- Roof of a delivery cabinet's frame, under a plastic crown. It ties the side walls together and carries the upper doors' latches.
- Datum: x forward, y from the middle.
- Side walls: flat flanges with M4 threads at x = -140, 0 and 140, y = ±151. The frame ends at x = 158 and y = ±166.
- Crown: held by 2.9 mm screws from below at x = -140, y = ±122 and x = 140, y = ±100.
- Two latches on top at x = 137, y = ±31, each with two M4 screws 21 mm either side. Each holds 500 N against a forced door.
- A door's steel tongue, 13 mm wide, swings into each latch as far as x = 139, only 1 mm above the plate.
- Camera on top at x = 70, y = 60, looking down; two M4 screws at ±18 mm.
- 2,000 a year.

A flat sheet does all of this, with no fold. I take 2 mm DC01, laser-cut and zinc-plated, 308 x 324 mm, which lies on both flanges and stays just inside the frame's edges.

The latches and the camera are screwed from above, and nobody can hold a nut underneath once the frame is closed. Six M4 clinch nuts are therefore pressed in from below after plating. A forced door pulls with 250 N on each latch screw. Against a 5.4 mm hole in 2 mm sheet that is 23 MPa, so the thickness is ample.

The doors' tongues pass only 1 mm above the sheet, and a sagging door would drag. Two notches 21 mm wide run in from the front edge to x = 135, past the tongues' tips. The camera looks through a 12 mm hole. A window of 110 x 220 mm behind the middle takes out almost 0.4 kg.

CAD program (CadQuery, mm):

```python
"""Top plate."""

import cadquery as cq


def pair(x, y):
    return [(x, y), (x, -y)]


CLEAR = {2: 2.4, 3: 3.4, 4: 4.5, 5: 5.5, 6: 6.6, 8: 8.4}  # clearance holes
CLINCH = {3: (4.2, 6.3, 1.5), 4: (5.4, 7.9, 2)}  # clinch nuts: hole, body, height
CROWN_SCREWS = pair(-140, 122) + pair(140, 100)
LATCH_AT = (137, 31)
LATCH_SCREW_Y = 21
LATCH_MOUTH = (21, 5.5)
TONGUE_X = 139
FRAME_T = 2
FRAME_X = (-180, 158)
FRAME_Y = 164
FRAME_SCREWS = [(x, FRAME_Y - 13) for x in (-140, 0, 140)]
BAY_EYE = (70, 60)
BAY_EYE_SCREW = 18


def around(centres, points):
    return [(x + u, y + v) for x, y in centres for u, v in points]


def mirrored(points):
    return [p for x, y in points for p in pair(x, y)]


def windows(points, length, width, r=10):
    return (
        cq.Workplane("XY")
        .pushPoints(points)
        .rect(length, width)
        .extrude(FRAME_T)
        .edges("|Z")
        .fillet(r)
    )


LATCH_SCREWS = around(pair(*LATCH_AT), pair(0, LATCH_SCREW_Y))
BAY_EYE_SCREWS = around([BAY_EYE], pair(0, BAY_EYE_SCREW))

plate = (
    cq.Workplane("XY")
    .rect(2 * FRAME_X[1] - 8, 2 * FRAME_Y - 4)
    .extrude(FRAME_T)
    .edges("|Z")
    .fillet(6)
    .cut(windows([(-70, 0)], 110, 220))
    .cut(windows(pair(FRAME_X[1], LATCH_AT[1]), 2 * (FRAME_X[1] - TONGUE_X + 4), LATCH_MOUTH[0], 3))  # the strikers run in over these notches
    .faces(">Z")
    .workplane(origin=(0, 0, 0))
    .pushPoints(mirrored(FRAME_SCREWS))
    .hole(CLEAR[4])
    .pushPoints(CROWN_SCREWS)
    .hole(CLEAR[3])
    .pushPoints(LATCH_SCREWS + BAY_EYE_SCREWS)
    .hole(CLINCH[4][0])
    .pushPoints([BAY_EYE])
    .hole(12)
)

result = plate
```
